Level braces tie neighbouring arms of a hexacopter together, and this piece is the lower half of the clamp that joins them to an arm. Take the arm's axis as datum. The arm is a laminate tube of 40 mm. The upper half faces this one across a 4 mm gap, centred on the axis, and its M3 screws come down 9 mm to each side along the arm and 28.5 mm to each side across it. The braces' flat eyes lie against a level face 7 mm below the axis, each on an M4 screw 40 mm to the side, and pull or push with up to 70 N. Spray and daily handling are normal; 720 a year.

The clamp must grip a laminate tube evenly and give one or two braces a flat seat. I mill it from 6061-T6: the threads are cut straight into it, so no loose nuts are needed under the arm.

A half ring with 3 mm of wall wraps the tube over a length of 26 mm. An 8 mm window across its crown leaves two 9 mm bands and saves weight. The ears are 5 mm thick, from 2 to 7 mm off the axis, which leaves half of the gap and puts their outer face where the eyes sit. Four M3 threads take the clamp screws.

Beyond them, round lugs of 7 mm radius carry the M4 threads at 40 mm. With 5 mm of thread, 70 N is a light load. Inside corners have radii of 3.2 and 5.2 mm, so ordinary cutters can follow them.

The model, in CadQuery:

```python
"""Brace saddle, drawn upside down: x is the arm's axis, and +z points down from it."""

import cadquery as cq

TUBE_D = 40
BRACE_W = 26
BRACE_GAP = 4
BRACE_EAR_T = 5
BRACE_ARCH = 23
BRACE_SCREW, BRACE_LUG_Y, BRACE_LUG_R = (9, 28.5), 40, 7

BRACE_EAR_TOP = BRACE_GAP / 2 + BRACE_EAR_T
BRACE_LUGS = [(0, s * BRACE_LUG_Y) for s in (1, -1)]


def brace_section():
    ears = cq.Workplane("XY").box(
        BRACE_W, 2 * (BRACE_LUG_Y + BRACE_LUG_R + 1), 2 * BRACE_EAR_TOP
    )
    tube = cq.Workplane("YZ").circle(TUBE_D / 2).extrude(BRACE_W, both=True)
    return (
        cq.Workplane("YZ")
        .circle(BRACE_ARCH)
        .extrude(BRACE_W / 2, both=True)
        .union(ears)
        .edges("|X")
        .edges(
            cq.selectors.BoxSelector(
                (-1, -BRACE_ARCH, BRACE_EAR_TOP - 1), (1, BRACE_ARCH, BRACE_EAR_TOP + 1)
            )
        )
        .fillet(5.2)
        .cut(tube)
    )


def brace_plan(lugs):
    edge = BRACE_SCREW[1] + 4.5
    base = cq.Workplane("XY", origin=(0, 0, BRACE_GAP / 2))
    height = BRACE_ARCH + 1
    plan = base.rect(BRACE_W, 2 * edge).extrude(height)
    if lugs:
        plan = (
            plan.union(
                base.slot2D(2 * (BRACE_LUG_Y + BRACE_LUG_R), 2 * BRACE_LUG_R, 90).extrude(height)
            )
            .edges("|Z")
            .edges(
                cq.selectors.BoxSelector(
                    (-BRACE_LUG_R - 1, -edge - 1, 0), (BRACE_LUG_R + 1, edge + 1, 2 * height)
                )
            )
            .fillet(3.2)
        )
    plan = plan.edges("|Z").edges("<X or >X").fillet(2)
    return plan.cut(base.slot2D(30, 8, 90).extrude(height))   # leaves two bands over the tube


screw_d = 3
lugs = BRACE_LUGS

screw_holes = (
    cq.Workplane("XY")
    .rarray(2 * BRACE_SCREW[0], 2 * BRACE_SCREW[1], 2, 2)
    .circle(screw_d / 2)
    .extrude(BRACE_ARCH)
)
lug_holes = cq.Workplane("XY").pushPoints(lugs).circle(4 / 2).extrude(BRACE_ARCH)

result = brace_section().intersect(brace_plan(lugs)).cut(screw_holes).cut(lug_holes)
```
